A camera mast stands on the floor plate of a mobile robot, below its deck. Design the foot that holds it upright.

From the mast's axis on the floor plate:

- Mast: aluminium tube, 50 mm outside and 42 mm inside; once fitted, it is never taken out.
- Floor plate: 5 mm steel with four M5 threads on a 74 mm circle.
- Room: 70 mm all round, and 90 mm up to the deck.
- Worst load: someone grabs the mast's top and pulls 100 N, 620 mm above the plate.
- Screws must be reachable from above with the mast in place.
- 20 a year.

The pull makes 100 × 0.62 = 62 Nm at the plate. A flange with a deep socket spreads it, and both are round, so the foot is turned from thick 6061 tube, then drilled and anodised.

The socket is 45 mm deep and 50.15 mm across, which leaves a thin, even gap for bonding the tube in. The tube's side pressure peaks at 6 × 62,000 / (50 × 45²) = 3.7 MPa. The collar is 60 mm outside and sees about 6 MPa in bending.

The flange is 88 mm across and 7 mm thick, with four 5.5 mm holes outside the collar, so a key reaches the screws from above. The worst one takes 4 × 62 / (4 × 0.074) = 840 N. The whole foot is 52 mm high, well under the deck.

The model, in CadQuery:

```python
"""Mast foot."""

import cadquery as cq

CLEAR = {2.5: 2.9, 3: 3.4, 4: 4.5, 5: 5.5, 6: 6.6, 8: 9, 12: 12.5}
LEAD_IN = 0.5
MAST_D = 50
MAST_WALL = 4
MAST_FOOT_D = 88
MAST_FOOT = 7
MAST_CIRCLE = 74
MAST_SOCKET = 45


def make_mast_foot():
    bore = MAST_D + 0.15
    foot = (
        cq.Workplane("XY")
        .circle(MAST_FOOT_D / 2)
        .extrude(MAST_FOOT)
        .edges("%CIRCLE")
        .chamfer(LEAD_IN)
        .faces(">Z")
        .workplane()
        .circle((MAST_D + 10) / 2)
        .extrude(MAST_SOCKET)
        .faces(">Z")
        .edges()
        .chamfer(LEAD_IN)
    )
    foot = foot.faces(">Z").workplane().hole(bore, MAST_SOCKET)
    foot = foot.faces(">Z").workplane().hole(MAST_D - 2 * MAST_WALL)
    foot = foot.faces(">Z").edges(cq.selectors.RadiusNthSelector(0)).chamfer(1)
    foot = foot.faces("<Z").edges(cq.selectors.RadiusNthSelector(0)).chamfer(LEAD_IN)
    return (
        foot.faces("<Z")
        .workplane()
        .polarArray(MAST_CIRCLE / 2, 45, 360, 4)
        .hole(CLEAR[5], MAST_FOOT)
    )


result = make_mast_foot()
```
